This part carries a test rover's electronics, at most 1 kg in all, so that they can be wired on the bench and lowered in together. Two a year.

Positions in mm from its centre, x forward, y left:
- It rests on two cross bars, 25.4 wide, at x ±127, with M4 threads at y ±110.
- Three driver boards centre on x −104, −38 and 28, y 0; holes ±26 along x, ±51 along y.
- The power board centres on (94, 20); holes ±26 along x; 0 and ±71 along y.
- Computer holes: x −49 and 9, y 68.5 and 117.5.
- Radio holes: x 18 and 106. Inertial sensor: x −92 and −52. Both y −90.
- All use M3 screws. Boards and computer stand 10 above the bars; radio and sensor lie flat.
- It must pass between side rails 266 apart and cross members 285 apart.

With every hole position given, the tray is a flat sheet, and what matters is how the units are held. Loose nuts under a tray are out of reach once it is in the rover. I press threaded stand-offs into it for the boards and computer, and nuts for the radio and sensor, so every screw goes in from above.

Some board holes lie right over the cross bars. The stand-offs end flush with the sheet's underside, so it still rests flat there. The pressed nuts do stand out below, but all of them miss the bars.

The sheet is 5052, laser-cut to 276 × 246 mm, which leaves 10 mm to each rail. At 1.9 mm thick it sags 0.35 mm under 10 N in the middle of its 254 mm span (10 × 254³ / (48 × 70,000 × 141)), so it needs no folded edges. It has 26 holes of 4.2 mm for the pressed parts and four of 4.5 mm for its own screws.

The model, in CadQuery:

```python
"""Tray."""

import cadquery as cq


def grid(xs, ys):
    return [(x, y) for x in xs for y in ys]


def both(*values):
    return [s * v for v in values for s in (-1, 1)]


tray_t = 1.9
tray_l = 276
tray_w = 246
tray_bars = both(127)
tray_screws = both(110)
board_w = 60
board_sizes = {"Motor driver board": (110, both(51)), "Power board": (150, [0, *both(71)])}  # length, and the screws along it
board_holes = {name: grid(xs, both(board_w / 2 - 4)) for name, (_, xs) in board_sizes.items()}
board_places = [*[("Motor driver board", -104 + 66 * k, 0) for k in range(3)], ("Power board", 94, 20)]  # on the tray
computer_at, computer_holes = (-10, 93), grid((-39, 19), both(24.5))
radio_at, radio_holes = (62, -90), grid(both(44), [0])
imu_at, imu_holes = (-72, -90), grid(both(20), [0])
standoffs = [(x - v, y + u) for name, x, y in board_places for u, v in board_holes[name]] + [(computer_at[0] + x, computer_at[1] + y) for x, y in computer_holes]
clinch_nuts = [(at[0] + x, at[1] + y) for at, holes in ((radio_at, radio_holes), (imu_at, imu_holes)) for x, y in holes]

result = (
    cq.Workplane("XY")
    .box(tray_l, tray_w, tray_t, centered=(True, True, False))
    .edges("|Z")
    .fillet(5)
    .faces(">Z")
    .workplane(origin=(0, 0, 0))
    .pushPoints(grid(tray_bars, tray_screws))
    .hole(4.5)
    .faces(">Z")
    .workplane(origin=(0, 0, 0))
    .pushPoints(standoffs + clinch_nuts)
    .hole(4.2)
)
```
